On a rail carriage, each wheel turns on a fixed stem that is pulled tight into its leg by a nut. This collar sits on the stem between leg and wheel. Datum: the face of the leg's insulating bush, z toward the wheel.

- Bush: laminate flange 31 mm across, bore 16 mm.
- Stem: 16 mm up to z = 6, then a shoulder of 22 mm that runs on to z = 11.5.
- The M12 nut is tightened to 40 N m, about 17 kN, and the shoulder passes all of it to the collar.
- A laminate friction washer, 29 x 38 x 3 mm, is glued to the collar. The wheel's flange rubs on it at z = 12, and must touch nothing else.
- Wet and dirty.
- Two per machine, 60 a year.

The stem's shoulder is too small to press on laminate directly. The collar takes it on a metal floor at z = 6: 17 kN over the 157 mm² left inside the 22 mm shoulder is about 108 MPa, which 6061-T6 bears. Six millimetres of metal below then spread it over the bush flange, at about 33 MPa.

It is turned from bar, since every surface is round. The bore is 16.05 mm to slide on the stem. A recess of 22.3 mm lets the shoulder in, and its inner edge is chamfered so the stem's corner can seat.

The outside is 38 mm to back the whole friction washer, whose seat lies at z = 9. A spigot of 28.8 mm centres the washer while the glue sets. It rises only 1.5 mm, half the washer's thickness, and so stays clear of the wheel's flange.

CAD program (build123d, mm):

```python
"""Stem collar."""

from build123d import *

STEM_SHANK = 16
STEM_SHOULDER = 22
STEM_STEPS = (-150, -47, 86)
STEM_COLLAR_D = 38
STEM_COLLAR_L = 9
THRUST_BORE, THRUST_T = 29, 3  # the washer between collar and flange
CHASSIS_Y = -104
BOSS_L = 98
BUSH_FLANGE = 2
COLLAR_AT = CHASSIS_Y + BOSS_L / 2 + BUSH_FLANGE


def turned(profile, mode=Mode.ADD):
    """Revolves an outline of (diameter, z) about z; a third number chamfers that corner."""
    points = []
    for k, (d, z, *edge) in enumerate(profile):
        here = Vector(d / 2, z)
        beside = [Vector(p[0] / 2, p[1]) for p in (profile[k - 1], profile[(k + 1) % len(profile)])]
        points += [here + (p - here).normalized() * edge[0] for p in beside] if edge else [here]
    with BuildSketch(Plane.XZ) as section:
        Polygon(*points, align=None)
    revolve(section.sketch, Axis.Z, mode=mode)


spigot, floor, bore, recess = STEM_COLLAR_L + THRUST_T / 2, STEM_STEPS[1] - COLLAR_AT, STEM_SHANK + 0.05, STEM_SHOULDER + 0.3
with BuildPart() as collar:
    turned([(bore, 0), (STEM_COLLAR_D, 0, 0.5), (STEM_COLLAR_D, STEM_COLLAR_L, 0.5), (THRUST_BORE - 0.2, STEM_COLLAR_L), (THRUST_BORE - 0.2, spigot, 0.3),
            (recess, spigot), (recess, floor), (bore, floor, 0.4)])

result = collar.part
```
